Forty of these pins form the fixed teeth of a cycloidal reducer, 80,000 pins a year. Each lies loose in a 10 mm part-round seat in an iron ring, in grease, between two bearing faces 34 mm apart, while hardened steel lobes roll past it and load it with an estimated 4 kN at the rating and several times that in an emergency stop. Seats and lobes scatter by about 0.01 mm from unit to unit, yet the play left at the pins must stay near 0.003 mm.

Line contact under 4 kN calls for a through-hardened rolling element, so the pin is 100Cr6 at about 61 HRC. At 80,000 a year, blanks are cropped and squared in a header, then hardened and ground centreless.

It stays a plain cylinder, free to roll in its seat. The length is 33.8 mm, which leaves 0.2 mm of end play between the bearing faces. Both ends have 0.5 mm chamfers so the pin slides into its seat without scraping it.

The diameter is nominally 9.99 mm. Holding every seat and lobe closer would be dearer than sorting pins, so they are ground in nine grades from 9.976 to 9.992 mm, and each unit gets forty of the one grade that fits it.

The part in CadQuery (millimetres):

```python
"""Ring pin."""

import cadquery as cq

CHAMFER = 0.5  # lead-in and edge break
PIN_SEAT_D = 10  # H5, ground in one holding with the bearing seats
PIN_D = PIN_SEAT_D - 0.01  # the grade for seats, lobes and throws at their true places
MESH_W = 34  # between the case's bearing shoulders
PIN_L = MESH_W - 0.2

pin = (
    cq.Workplane("XY")
    .circle(PIN_D / 2)
    .extrude(PIN_L)
    .edges("%CIRCLE")
    .chamfer(CHAMFER)
)

result = pin
```
